Body of a two-jaw pneumatic gripper. Datum: middle of the finger-side face; X runs jaw to jaw, Z to the mounting face at 41.3 mm.

- Oval piston, 35.7 × 24.7 mm, slides and seals between z 22.8 and 32.6 at 6.5 bar
- Its spring, Ø19.2 outside, Ø14.6 inside, seats at z 14.1
- Two Ø4.6 legs under the piston, at (±8.3, −9.7), hold the switches' magnets and reach down to z 14.4
- Rod bush Ø10 × 10, from z 16.2; below it an O-ring 8 × 1.5 seals the Ø7.98 rod; the rod's cross head rises to z 12.2
- Two jaws, 14.85 wide, swing on Ø4.95 × 35 pins at x ±28, z 13.1; each brings 38 N m about Z
- Machine: four M5 on 42 × 27, or M4 cap screws through the same holes from the finger side, or two M4 screws through the side at x ±21, z 23.8; each way, two 8 mm sleeves centre it
- Cover lands at z 36.1: M3 at (±10.5, −14.7), (±7, 15.1)
- Centre plate: M2.5 at (±4, ±12.5)
- Front, at y −18: M5 air ports at x ±15.5, z 31.3 (A, left, opens the jaws; B, right, closes them); M5 purge port at x 0, z 9.3; two 4 mm round switches at x ±2.5
- Hose-free air: M3 ports a at x −13 and b at x 13, in the back face at z 32.7 and 22.9, and in the cover at y 14
- Chips, coolant mist; under 140 g
- 1,500 a year

About 42 cm³ of metal remains between all these interfaces. That is 118 g in aluminium and 330 g in steel, so I take 7075-T6. Bore, slot and pin holes need cutting in any case, and 1,500 a year does not pay for a casting die, so I mill it from a sawn block. Hard anodising gives the sliding faces their wear surface.

The bore is 36 × 25 mm, which leaves 0.85 mm to the 4.3 mm side screw holes. A 20° lead-in, 1.1 mm long, lets the piston's seal enter. The jaw slot is 15 mm wide and 19.5 mm deep at the ends, but only 12.5 mm in the middle, so that 1.6 mm of wall stays under the spring's seat. A Ø14 hub stands inside the spring and holds the bush.

The slot's walls are 10.5 mm thick and take the jaws' twisting moment. The pin bores go through the front wall and end on a vented floor in the rear one, which sets the pins' depth.

The part in CadQuery (millimetres):

```python
"""Housing."""

from math import atan2, cos, degrees, hypot, radians, sin, sqrt, tan
import cadquery as cq

LENGTH, WIDTH, HEIGHT = 65, 36, 41.3
BASE_LENGTH, BASE_HEIGHT = 52, 15
SHOULDER_Z, SHOULDER_R = HEIGHT - BASE_HEIGHT, 0.5
CORNER_CHAMFER, LONG_CHAMFER, END_CHAMFER, BLEND_R = 1.6, 1.8, 1.1, 1
BASE_CHAMFER, EDGE, MOUTH = 0.4, 0.3, 0.2  # upright edges of the base; broken edges; mouths of holes
SLOT_W, SLOT_H, SLOT_CHAMFER = 15, 19.5, 0.4
BOSS_X, BOSS_Z, BOSS_R = 13.5, 12.5, 6.5  # the slot is shallower under the spring
PITCH = {2.5: 0.45, 3: 0.5, 4: 0.7, 5: 0.8}
DRILL_POINT = 140
MOUNT_X, MOUNT_Y, MOUNT_THREAD = 21, 13.5, 5
HEAD_BORE_D, HEAD_BORE_Z = 7.3, HEIGHT - 13.8
SIDE_Z = HEIGHT - 17.5
SIDE_BORE_DEPTH, SIDE_HOLE_D = 10, 4.3  # for M4 cap screws
SLEEVE_D, SLEEVE_DEPTH = 8, 2.5  # H7 seats for 8 mm centring sleeves
MOUNT_HOLES = [(sx * MOUNT_X, sy * MOUNT_Y) for sx, sy in ((1, 1), (-1, 1), (-1, -1), (1, -1))]
SLEEVE_HOLES = MOUNT_HOLES[::2]
GROOVE_X, GROOVE_Y, GROOVE_D, GROOVE_MOUTH, GROOVE_END_Z = 2.5, -15.9, 4.1, 3.4, 14.2
GROOVE_REAM_Z, GROOVE_PILOT_D, GROOVE_PILOT_Z = 13.5, 3.7, 13  # the round runs on under the mouth's end
LABEL_L, LABEL_W, LABEL_T, LABEL_PLAY = 20.5, 5.5, 0.2, 0.1
LABEL_AT = (-15.2, 6.6)
PIVOT_X, PIVOT_Z, PIVOT_D = 28, 13.1, 5
SHUT_ANGLE, OPEN_ANGLE = -3, 15
PIN_PROUD = 0.5
PIN_L, PIN_VENT_D, PIN_PILOT_D, PIN_PILOT_L = 35, 3, 4.8, 0.5  # it stops on the floor of its bore, short of the rear mounting face
PIN_DEPTH = PIN_L - PIN_PROUD
JAW_EYE = (-18.2, -10.4)
LINK_L = 6
HEAD_EYE_X = 9.9


def jaw_eye(angle):
    """Where the right jaw's link pin lies (x, z) when the jaw is opened by angle."""
    (x, z), a = JAW_EYE, radians(angle)
    return PIVOT_X + x * cos(a) - z * sin(a), PIVOT_Z + x * sin(a) + z * cos(a)


def head_z(angle):
    """The height of the head's pins at that jaw angle."""
    x, z = jaw_eye(angle)
    return z + sqrt(LINK_L**2 - (HEAD_EYE_X - x) ** 2)


STROKE = head_z(SHUT_ANGLE) - head_z(OPEN_ANGLE)
SEAT_Z = HEIGHT - 5.2
COVER_BAND = 32.6
COVER_PLAY = 0.1
COVER_LAND, COVER_FILLET = 2, 3.2  # round the ends of the bore
COVER_THREAD = 3
COVER_TAP = 6.3
COVER_DRILL = 7.3
COVER_SCREWS = [(-10.5, -14.7), (10.5, -14.7), (7, 15.1), (-7, 15.1)]
SPIGOT_L = 3
STOP_H = 0.5
BORE_L, BORE_W, BORE_R = 36, 25, 10.5
BORE_LEAD_L, BORE_LEAD_ANGLE = 1.1, 20
BORE_LEAD = BORE_LEAD_L * tan(radians(BORE_LEAD_ANGLE))
PISTON_T = 3.6
PISTON_Z = SEAT_Z - SPIGOT_L - STOP_H - PISTON_T
FLOOR_Z = PISTON_Z - STROKE
MAGNETS = [(-8.3, -9.7), (8.3, -9.7)]
LEG_POCKET_W = 5.2
BUSH_D = 10
BUSH_L = 10
ROD_HOLE_D = 8.2
BUSH_Z = BOSS_Z + 3.7
ROD_SEAL_GROOVE_D = 10.5
ROD_SEAL_GROOVE_W = 2
ROD_SEAL_Z = BOSS_Z + 2
WELL_D, WELL_HUB_D, WELL_Z, HUB_Z = 24.2, 14, BOSS_Z + 1.6, BUSH_Z + BUSH_L
PORT_X, PORT_Z, PORT_THREAD = 15.5, HEIGHT - 10, 5
PORT_TAP, PORT_DRILL = 5.1, 6.3
CROSS_X, CROSS_Z = 13.5, HEIGHT - 17.9
PURGE_Z = HEIGHT - 32
PURGE_THREAD = 5
PLUG_THREAD = 3
PLUG_TAP = 4
PLUG_DRILL = 5.4
FEED_D, FEED_DEPTH, FEED_A_Z, FEED_B_Z = 1.2, 11, 32.7, 22.9  # fine holes enter the bore beyond each end of the piston seal's travel
FEED_SLOT, FEED_SLOT_W, FEED_SLOT_Z = (12, 8.2), 5, FEED_B_Z - 1  # in the floor, at front and back
DUCT_D, FRONT_DUCT, BACK_DUCT = 1.5, (14.3, -12.9), (13, 14)
BALL_SEAT_D = 1.9
BALL_SEAT_DEPTH = 1.8
BACK_PORTS = [(BACK_DUCT[0], FEED_B_Z), (-BACK_DUCT[0], FEED_A_Z)]  # hose-free ports b and a in the back face
PLATE_THREAD = 2.5
PLATE_TAP, PLATE_DRILL = 5.6, 6.6
PLATE_SCREWS = [(sx * 4, sy * 12.5) for sx in (-1, 1) for sy in (-1, 1)]


def point_length(d):
    """The length of a drill's point."""
    return d / 2 / tan(radians(DRILL_POINT / 2))


def hole(*steps, mouth=0.0, point=False):
    """A stepped hole down from z = 0: (diameter, depth) from the mouth inward."""
    r = steps[0][0] / 2
    outline, z = [(0, 0), (r + mouth, 0)], -mouth
    for d, depth in steps:
        outline += [(d / 2, z), (d / 2, -depth)]
        z = -depth
    outline.append((0, z - point * point_length(steps[-1][0])))
    return cq.Workplane("XZ").polyline(list(dict.fromkeys(outline))).close().revolve(360, (0, 0, 0), (0, 1, 0))


def tapped(d, tap, drill, mouth=MOUTH, point=True):
    """A blind tapped hole, plain at its major diameter."""
    return hole((d, tap), (d - PITCH[d], drill), mouth=mouth, point=point)


def above(x, y, z):
    return cq.Location((x, y, z))


def front(x, z):
    return cq.Location((x, -WIDTH / 2, z), (1, 0, 0), 90)


def back(x, z):
    return cq.Location((x, WIDTH / 2, z), (1, 0, 0), -90)


def below(x, y, z=0):
    return cq.Location((x, y, z), (1, 0, 0), 180)


def placed(tool, *places):
    """Copies of a tool, one at each place."""
    return cq.Workplane().newObject([tool.val().moved(place) for place in places])


def cylinder(d, z, height):
    """An upright cylinder on the middle axis, from z up."""
    return cq.Workplane(origin=(0, 0, z)).circle(d / 2).extrude(height)


def blended_outline(w, h, size):
    """A rectangle whose corners are chamfered and blended."""
    return cq.Sketch().rect(w, h).vertices().chamfer(size).reset().vertices().fillet(BLEND_R).reset()


def base_outline():
    return cq.Sketch().rect(BASE_LENGTH, WIDTH).vertices().chamfer(BASE_CHAMFER).reset()


def oval(grow=0.0):
    """The bore's outline, grown all round."""
    return cq.Sketch().rect(BORE_L + 2 * grow, BORE_W + 2 * grow).vertices().fillet(BORE_R + grow).reset()


def cover_cross(grow, width):
    """A band from front to back, with two lobes over the ends of the bore."""
    seat, height = cq.Workplane(origin=(0, 0, SEAT_Z)), HEIGHT - SEAT_Z
    edge_x = COVER_BAND / 2 + grow
    return (
        seat.rect(2 * edge_x, width)
        .extrude(height)
        .union(cq.Workplane(origin=(0, 0, SEAT_Z)).placeSketch(oval(COVER_LAND + grow)).extrude(height))
        .edges("|Z")
        .filter(lambda e: abs(e.Center().y) < BORE_W / 2 and abs(abs(e.Center().x) - edge_x) < 0.01)
        .fillet(COVER_FILLET - grow)
    )


def base_posts():
    """What is left of the base at each side of the cover."""
    return (
        cq.Workplane(origin=(0, 0, SEAT_Z))
        .placeSketch(base_outline())
        .extrude(HEIGHT - SEAT_Z)
        .cut(cover_cross(COVER_PLAY, WIDTH + 2))
        .edges("|Z")
        .filter(lambda e: abs(e.Center().y) > WIDTH / 2 - 0.01 and abs(e.Center().x) < MOUNT_X)
        .chamfer(EDGE)
    )


def floor_slot(x, y, width, z):
    """A slot that runs from a point of the floor into the spring's well, with its bottom at z."""
    inner, outer = (WELL_D + WELL_HUB_D) / 4, hypot(x, y)
    f = (inner + outer) / 2 / outer
    return (
        cq.Workplane(origin=(f * x, f * y, z))
        .slot2D(outer - inner + width, width, degrees(atan2(y, x)))
        .extrude(FLOOR_Z - z)
    )


def floor_slots():
    """The pockets for the piston's legs, and the slots that lead the closing air."""
    feeds = [(FEED_SLOT[0], s * FEED_SLOT[1]) for s in (-1, 1)]
    return [floor_slot(*p, LEG_POCKET_W, WELL_Z) for p in MAGNETS] + [floor_slot(*p, FEED_SLOT_W, FEED_SLOT_Z) for p in feeds]


def ducts():
    """x, y and lower end of each upright duct: B, and the hose-free ports b and a."""
    return [(*FRONT_DUCT, FEED_B_Z), *[(x, BACK_DUCT[1], z) for x, z in BACK_PORTS]]


# Jaw block, with chamfered and blended corners and lower edges
side_view = (
    cq.Workplane("YZ", origin=(0, 0, HEIGHT / 2))
    .placeSketch(blended_outline(WIDTH, HEIGHT, LONG_CHAMFER))
    .extrude(LENGTH, both=True)
)
front_view = (
    cq.Workplane("XZ", origin=(0, 0, HEIGHT / 2))
    .placeSketch(blended_outline(LENGTH, HEIGHT, END_CHAMFER))
    .extrude(WIDTH, both=True)
)
housing = (
    cq.Workplane()
    .placeSketch(blended_outline(LENGTH, WIDTH, CORNER_CHAMFER))
    .extrude(SHOULDER_Z)
    .intersect(side_view)
    .intersect(front_view)
    .faces(">Z")
    .edges()
    .chamfer(MOUTH)
)

# Base block, its two posts and the roots of the shoulders
base = (
    cq.Workplane(origin=(0, 0, SHOULDER_Z - MOUTH))
    .placeSketch(base_outline())
    .extrude(SEAT_Z - SHOULDER_Z + MOUTH)
)
housing = housing.union(base).union(base_posts()).faces(">Z").edges().chamfer(MOUTH)
root_x, root_mid = BASE_LENGTH / 2, SHOULDER_R * (1 - sqrt(0.5))
roots = (
    cq.Workplane("XZ")
    .moveTo(-root_x - SHOULDER_R, SHOULDER_Z)
    .lineTo(root_x + SHOULDER_R, SHOULDER_Z)
    .threePointArc((root_x + root_mid, SHOULDER_Z + root_mid), (root_x, SHOULDER_Z + SHOULDER_R))
    .lineTo(-root_x, SHOULDER_Z + SHOULDER_R)
    .threePointArc((-root_x - root_mid, SHOULDER_Z + root_mid), (-root_x - SHOULDER_R, SHOULDER_Z))
    .close()
    .extrude(WIDTH / 2 - BASE_CHAMFER, both=True)
)
housing = housing.union(roots)

# Jaw slot, chamfered at both ends and along the edges where the lever gear goes in
housing = housing.cut(cq.Workplane().rect(LENGTH, SLOT_W).extrude(BOSS_Z))
deep_slot = (
    cq.Workplane(origin=(BOSS_X + LENGTH / 2, 0, 0))
    .rect(LENGTH, SLOT_W)
    .extrude(SLOT_H)
    .edges("|Z")
    .fillet(BOSS_R)
)
housing = housing.cut(deep_slot).cut(deep_slot.mirror("YZ"))
slot_end = (
    cq.Workplane("YZ", origin=(-LENGTH / 2, 0, 0))
    .rect(SLOT_W + 2 * SLOT_CHAMFER, 2 * (SLOT_H + SLOT_CHAMFER))
    .extrude(SLOT_CHAMFER, taper=45)
)
housing = housing.cut(slot_end).cut(slot_end.mirror("YZ"))
slot_edges = (
    cq.Workplane("YZ")
    .polyline([
        (-SLOT_W / 2 - SLOT_CHAMFER, 0),
        (SLOT_W / 2 + SLOT_CHAMFER, 0),
        (SLOT_W / 2, SLOT_CHAMFER),
        (-SLOT_W / 2, SLOT_CHAMFER),
    ])
    .close()
    .extrude(LENGTH / 2, both=True)
)
housing = housing.cut(slot_edges)

# Cylinder bore with its lead-in; the spring's well round the hub; slots in the floor
bore = cq.Workplane(origin=(0, 0, FLOOR_Z)).placeSketch(oval()).extrude(SEAT_Z - FLOOR_Z)
lead_in = (
    cq.Workplane(origin=(0, 0, SEAT_Z))
    .workplane(invert=True)
    .placeSketch(oval(BORE_LEAD))
    .extrude(BORE_LEAD_L, taper=BORE_LEAD_ANGLE)
)
housing = housing.cut(bore).cut(lead_in).cut(cylinder(WELL_D, WELL_Z, FLOOR_Z - WELL_Z))
for slot in floor_slots():
    housing = housing.cut(slot)
housing = housing.union(cylinder(WELL_HUB_D, WELL_Z, HUB_Z - WELL_Z))

# Seat of the guide bush, the rod's way and its seal groove
housing = (
    housing.cut(placed(hole((BUSH_D, BUSH_L), mouth=EDGE), above(0, 0, HUB_Z)))
    .cut(placed(hole((ROD_HOLE_D, BUSH_Z - BOSS_Z), mouth=MOUTH), below(0, 0, BOSS_Z)))
    .cut(cylinder(ROD_SEAL_GROOVE_D, ROD_SEAL_Z - ROD_SEAL_GROOVE_W / 2, ROD_SEAL_GROOVE_W))
)

# Pivot bores, in line in both walls; the rear wall keeps a floor with a vent
pivot_bore = hole((PIVOT_D, PIN_DEPTH - PIN_PILOT_L), (PIN_PILOT_D, PIN_DEPTH), mouth=MOUTH)
pivot_vent = hole((PIN_VENT_D, WIDTH - PIN_DEPTH), mouth=MOUTH)
housing = (
    housing.cut(placed(pivot_bore, front(-PIVOT_X, PIVOT_Z), front(PIVOT_X, PIVOT_Z)))
    .cut(placed(pivot_vent, back(-PIVOT_X, PIVOT_Z), back(PIVOT_X, PIVOT_Z)))
)

# Base mounting and through mounting
head_bore = hole((HEAD_BORE_D, HEAD_BORE_Z), mouth=MOUTH)
mount_thread = hole((MOUNT_THREAD, HEIGHT - HEAD_BORE_Z), mouth=MOUTH)
sleeve_seat = hole((SLEEVE_D, SLEEVE_DEPTH), mouth=MOUTH / 2)
housing = (
    housing.cut(placed(head_bore, *[below(x, y) for x, y in MOUNT_HOLES]))
    .cut(placed(mount_thread, *[above(x, y, HEIGHT) for x, y in MOUNT_HOLES]))
    .cut(placed(sleeve_seat, *[above(x, y, HEIGHT) for x, y in SLEEVE_HOLES]))
)

# Side mounting
side_hole = hole((HEAD_BORE_D, SIDE_BORE_DEPTH), (SIDE_HOLE_D, WIDTH), mouth=MOUTH)
side_sleeve_seat = hole((SLEEVE_D, SLEEVE_DEPTH), mouth=MOUTH)
housing = (
    housing.cut(placed(side_hole, front(-MOUNT_X, SIDE_Z), front(MOUNT_X, SIDE_Z)))
    .cut(placed(side_sleeve_seat, back(-MOUNT_X, SIDE_Z), back(MOUNT_X, SIDE_Z)))
)

# Threads for cover and centre plate
cover_hole = tapped(COVER_THREAD, COVER_TAP, COVER_DRILL, MOUTH / 2)
plate_hole = tapped(PLATE_THREAD, PLATE_TAP, PLATE_DRILL)
housing = (
    housing.cut(placed(cover_hole, *[above(x, y, SEAT_Z) for x, y in COVER_SCREWS]))
    .cut(placed(plate_hole, *[below(x, y) for x, y in PLATE_SCREWS]))
)

# Main ports, purge port, the cross hole that feeds the rod side, and the hose-free ports
port = tapped(PORT_THREAD, PORT_TAP, PORT_DRILL, point=False)
purge_port = hole((PURGE_THREAD, WIDTH / 2), mouth=MOUTH)
plug_hole = tapped(PLUG_THREAD, PLUG_TAP, PLUG_DRILL, point=False)
feed = hole((FEED_D, FEED_DEPTH))
back_ports = [back(*p) for p in BACK_PORTS]
housing = (
    housing.cut(placed(port, front(-PORT_X, PORT_Z), front(PORT_X, PORT_Z)))
    .cut(placed(purge_port, front(0, PURGE_Z)))
    .cut(placed(plug_hole, front(CROSS_X, CROSS_Z), *back_ports))
    .cut(placed(feed, front(-PORT_X, FEED_A_Z), front(CROSS_X, FEED_B_Z), *back_ports))
)

# Upright ducts, drilled from the cover's seat
for x, y, z in ducts():
    housing = housing.cut(placed(hole((DUCT_D, SEAT_Z - z), point=True), above(x, y, SEAT_Z)))
housing = housing.cut(placed(hole((BALL_SEAT_D, BALL_SEAT_DEPTH), mouth=MOUTH / 2), above(*FRONT_DUCT, SEAT_Z)))

# Sensor grooves
groove = hole((GROOVE_D, SEAT_Z - GROOVE_REAM_Z), (GROOVE_PILOT_D, SEAT_Z - GROOVE_PILOT_Z), point=True)
groove_run = 2 * (SEAT_Z - GROOVE_END_Z)
for x in (-GROOVE_X, GROOVE_X):
    groove_mouth = (
        cq.Workplane("ZX", origin=(x, -WIDTH / 2, SEAT_Z))
        .slot2D(groove_run + GROOVE_MOUTH, GROOVE_MOUTH)
        .extrude(WIDTH / 2 + GROOVE_Y)
    )
    groove_chamfer = (
        cq.Workplane("ZX", origin=(x, -WIDTH / 2, SEAT_Z))
        .slot2D(groove_run + GROOVE_MOUTH + 2 * MOUTH, GROOVE_MOUTH + 2 * MOUTH)
        .extrude(MOUTH, taper=45)
    )
    housing = housing.cut(placed(groove, above(x, GROOVE_Y, SEAT_Z))).cut(groove_mouth).cut(groove_chamfer)

# Pocket for the label
label_pocket = (
    cq.Workplane("XZ", origin=(LABEL_AT[0], -WIDTH / 2, LABEL_AT[1]))
    .slot2D(LABEL_L + 2 * LABEL_PLAY, LABEL_W + 2 * LABEL_PLAY)
    .extrude(-LABEL_T)
)
housing = housing.cut(label_pocket)

result = housing
```
